Design the short shaft that takes a belt's drive into a robot's wrist and turns a mitre gear there. Distances run along the shaft from the wrist centre.

- Mitre gear: 10 mm bore, keyway for a 3 × 3 × 12 key, back of its hub at 28; nothing may reach closer to the centre than 10.
- Two ball bearings 15 × 32 × 9, at 30 to 39 and 48 to 57, with a loose spacer between.
- Hardened ring for a seal, 14.2 mm bore, 57 to 64.
- Belt pulley: 14 mm bore, keyway for a 5 × 5 × 16 key, 64 to 86, held by an end washer and an M4 screw.
- Torque 0.64 N m steady, 2 N m peak; up to 4,330 rpm, both ways.
- Semi-fluid grease at the gear end, dry at the belt.
- Yearly need: 300.

The loads are small. At the 10 mm end, with its keyway, 2 N m gives under 20 MPa, so plain C45 is enough and needs no hardening. The seal runs on its own hardened ring. It is turned from bright bar, with the seats of both bearings and the pulley cut in one holding so that they are in line. The keyways are milled afterwards.

A collar 19 mm across and 2 mm wide, from 28 to 30, is the one fixed shoulder. The gear's hub stops against one side. Against the other, the end screw clamps bearing, spacer, bearing, seal ring and pulley in one stack. For that the shaft ends at 85.5, half a millimetre inside the pulley, so the washer presses on the pulley and not on the shaft.

The bearing seat is 15.01 mm, a light press. It stops 1 mm short of the outer bearing's face, so the seal ring bears on the bearing. The tip ends at 11.

CAD program (CadQuery, mm):

```python
"""Bevel shaft."""

import cadquery as cq

LEAD = 0.5  # lead-in chamfer
SHAFT_GRIP = 0.01
PITCH = {3: 0.5, 4: 0.7, 5: 0.8, 6: 1, 8: 1.25, 10: 1.5, 12: 1.75}
MOTOR_SHAFT = 14
KEY_RISE = {3: 1.2, 5: 2, 6: 2.5}  # DIN 6885: a key of this width stands so far above its shaft
MITRE_BACK = 28
MITRE_BORE = 10
PULLEY_FACE = 11
PULLEY_HUB_L, PULLEY_FLANGE = 8, 1.5
BELT_6_Y = 71
C = LEAD

BEARING_6002 = (15, 32, 9)
INNER_BEARING_Y, OUTER_BEARING_Y = MITRE_BACK + 2, 48
SPACER_Y = OUTER_BEARING_Y + BEARING_6002[2]
PULLEY_L = PULLEY_HUB_L + PULLEY_FACE + 2 * PULLEY_FLANGE
BEVEL_PULLEY_Y = BELT_6_Y - PULLEY_FACE / 2 - PULLEY_FLANGE
BEVEL_TIP, BEVEL_END = 11, BEVEL_PULLEY_Y + PULLEY_L - 0.5
MITRE_R = MITRE_BORE / 2 - 0.01
BEARING_R = (BEARING_6002[0] + SHAFT_GRIP) / 2
PULLEY_R = MOTOR_SHAFT / 2 - 0.01
BEVEL_SHAFT = [
    (0, BEVEL_TIP),
    (MITRE_BORE / 2 - C, BEVEL_TIP),
    (MITRE_R, BEVEL_TIP + C),
    (MITRE_R, MITRE_BACK),
    (9.5, MITRE_BACK),
    (9.5, INNER_BEARING_Y),
    (BEARING_R, INNER_BEARING_Y),
    (BEARING_R, SPACER_Y - 1),
    (PULLEY_R, SPACER_Y - 0.5),
    (PULLEY_R, BEVEL_END - C),
    (MOTOR_SHAFT / 2 - C, BEVEL_END),
    (0, BEVEL_END),
]
END_THREAD, END_THREAD_DEPTH = 4, 10


def tap_drill(d):
    return round((d - PITCH[d]) * 20) / 20


def turned(outline):
    """The solid that an outline of (radius, height) sweeps about the z axis."""
    return cq.Workplane("XZ").polyline(outline).close().revolve(360, (0, 0, 0), (0, 1, 0))


def key_plane(w, shaft, z):
    """The floor of a keyway on a shaft along z; the key looks toward +x."""
    return cq.Plane(origin=(shaft / 2 + KEY_RISE[w] - w, 0, z), xDir=(0, 0, 1), normal=(1, 0, 0))


def make_key(w, length, shaft, z):
    """DIN 6885 A, square; z: its middle along the shaft."""
    return cq.Workplane(key_plane(w, shaft, z)).slot2D(length, w).extrude(w)


def tapped_hole(d, depth, top):
    """A blind tapped hole, down from the given height."""
    r, floor = tap_drill(d) / 2, top - depth - 3 * PITCH[d]
    return turned([
        (0, top),
        (d / 2, top),
        (d / 2, top - depth),
        (r, top - depth),
        (r, floor),
        (0, floor - 0.6 * r),
    ])


result = (
    turned(BEVEL_SHAFT)
    .cut(make_key(3, 12, MITRE_BORE, 20))
    .cut(make_key(5, 16, MOTOR_SHAFT, BEVEL_END - 10))
    .cut(tapped_hole(END_THREAD, END_THREAD_DEPTH, BEVEL_END))
)
```
